Our floor robot gets light at the front when its rear water tank is full, and then the caster loses the floor and the charging contacts lose the dock. Add ballast in the nose.

Datum: middle of the drive axle, x right, y forward, z up from the floor.

- At least 100 g, with its centre about 130 mm ahead of the axle.
- It stands on two ABS bosses, 6 mm across, at x ±46, y 130, with tops at z 28. Each has a pilot hole, 15.5 mm deep, for a 2.9 x 16 mm screw from above, whose head may stand up to z 42.
- Room: x -55 to 55, y 121 to 140, z 28 to 39. Leads pass close by, so no sharp burrs.

It must not rattle, or come loose when the parcel is dropped. The air may be damp from the mop. Nobody sees the part, and it should cost next to nothing. 50,000 a year.

The room holds 110 x 19 x 11 mm = 23 cm³. Aluminium would give 62 g even if it filled all of it, so the ballast has to be a heavy metal. Steel is the cheapest, and a plain block needs no mould.

- **Section:** stock flat bar, 15.875 x 9.525 mm. It leaves at least 1 mm to the room's front and rear limits without any machining of its sides.
- **Length:** sawn to 102 mm, which leaves 5 mm beyond each hole's centre. 102 x 15.9 x 9.5 mm at 7.85 g/cm³, less the holes, is 120 g.
- **Holes:** two of 3.3 mm, 92 mm apart, drilled in a jig. They clear the 2.9 mm screws and allow for some error in pitch. The screws reach 6.5 mm into the bosses, and their heads end at z 39.9. The bar lies flat on both bosses, so the screws clamp it without bending it.
- **Finish:** zinc plating after sawing and drilling, against damp. The ends and both mouths of each hole are deburred before it.

CAD program (CadQuery, mm):

```python
"""Nose weight. Keeps the caster and the charging pads down against the pull of the drives and the water in the tail.

The origin is the middle of the bar's underside, which lies at x 0, y 130, z 28 from the brief's datum.
"""

import cadquery as cq

WEIGHT = (102, 15.875, 9.525)
WEIGHT_SCREW_X = 46
WEIGHT_HOLE_D = 3.3


def both(x, y):
    return [(x, y), (-x, y)]


result = (
    cq.Workplane("XY")
    .box(*WEIGHT, centered=(True, True, False))
    .faces(">Z")
    .workplane(origin=(0, 0, 0))
    .pushPoints(both(WEIGHT_SCREW_X, 0))
    .hole(WEIGHT_HOLE_D)
)
```
